Each side of a robot's upper arm has a long opening, over a belt drive on one side and cables on the other, and this lid closes it against swarf and coolant mist. The opening's flat rim follows two arcs, of radius 43 and 38 mm with centres 134 mm apart, joined by straight tangents; a gasket 0.8 mm thick when squeezed lies on it, and the arm has M4 threads 5 mm inside the edge, at the end and both sides of each arc. A pulley's screw head, centred on the larger arc, stands 12.5 mm above the rim. The lid carries no working load, only knocks from trainees and parts, and 800 are needed a year.

Both openings have the same outline, symmetrical about its long axis, so one casting serves both sides and one pattern makes all 800. A356 in sand gives a 3.5 mm shell that takes knocks.

The lid is 17.5 mm high. Inside it leaves 14 mm, and with the gasket 14.8 mm above the rim, so the pulley's screw head clears it by 2.3 mm.

The sides lean in by 8°, which frees the pattern, and a 6 mm radius rounds the outer edge. The rim is faced flat for the gasket.

Six M4 screws sit on 8.5 mm thick seats in 8 mm wide pockets. Their 4 mm heads end 5 mm below the top, so nothing catches on them. The pockets run out to the edge.

The part in CadQuery (millimetres):

```python
"""Upper arm cover."""

import math
import cadquery as cq

COVER_WALL = 3.5
ARM_COVER_OWN = ((0, -134, 38), (0, 0, 43))
ARM_COVER_H = 17.5
CLEAR = {3: 3.4, 4: 4.5, 5: 5.5, 8: 9, 10: 11}


def polar(r, a, centre=(0, 0)):
    return centre[0] + r * math.cos(math.radians(a)), centre[1] + r * math.sin(math.radians(a))


def on_rim(circles, inset, *places):
    """Screw places (x, y, outward angle), each on the circle of that number at that angle."""
    return tuple((*polar(circles[k][2] - inset, a, circles[k][:2]), a) for k, a in places)


# Cast cover with its rim on z = 0; the screws lie in pockets that open to the edge.
POCKET = {3: 6, 4: 8, 5: 10}
ARM_COVER_PLACES = ((1, 0), (1, 90), (1, 180), (0, 180), (0, 270), (0, 0))
draft = 8
edge = 6
screws = on_rim(ARM_COVER_OWN, 5, *ARM_COVER_PLACES)
screw = 4
seat = 8.5


def lean(length, angle):
    return length * math.tan(math.radians(angle))


def outline(plane, circles, inset=0.0):
    """The outline that runs anticlockwise round the two circles, set in by inset."""
    (x0, y0, r0), (x1, y1, r1) = circles
    a = math.degrees(math.asin((r0 - r1) / (y1 - y0)))
    r0, r1 = r0 - inset, r1 - inset
    return (
        plane.moveTo(*polar(r0, a, (x0, y0)))
        .lineTo(*polar(r1, a, (x1, y1)))
        .threePointArc((x1, y1 + r1), polar(r1, 180 - a, (x1, y1)))
        .lineTo(*polar(r0, 180 - a, (x0, y0)))
        .threePointArc((x0, y0 - r0), polar(r0, a, (x0, y0)))
        .close()
    )


def slab(circles, depth, draft, inset, edge):
    """An outline raised from its plane, with draft, and its far edge rounded."""
    base = outline(cq.Workplane("XY"), circles, inset)
    return (
        outline(base.workplane(offset=depth), circles, inset + lean(depth, draft))
        .loft(ruled=True)
        .faces(">Z")
        .edges()
        .fillet(edge)
    )


places = [s[:2] for s in screws]

# Screw bosses with draft, wider toward the top
bosses = (
    cq.Workplane("XY", origin=(0, 0, -2))
    .pushPoints(places)
    .circle(POCKET[screw] / 2 + 2.5)
    .extrude(ARM_COVER_H + 2, taper=-2)
)

room = slab(
    ARM_COVER_OWN, ARM_COVER_H - COVER_WALL, draft, COVER_WALL, edge - COVER_WALL
).cut(bosses)

shell = slab(ARM_COVER_OWN, ARM_COVER_H, draft, 0, edge).cut(room)

# Screw pockets that run out to the edge
for x, y, a in screws:
    pocket = (
        cq.Workplane("XY", origin=(0, 0, seat))
        .center(*polar(6, a, (x, y)))
        .slot2D(12 + POCKET[screw], POCKET[screw], a)
        .extrude(ARM_COVER_H)
    )
    shell = shell.cut(pocket)

holes = cq.Workplane("XY").pushPoints(places).circle(CLEAR[screw] / 2).extrude(ARM_COVER_H)

result = shell.cut(holes)
```
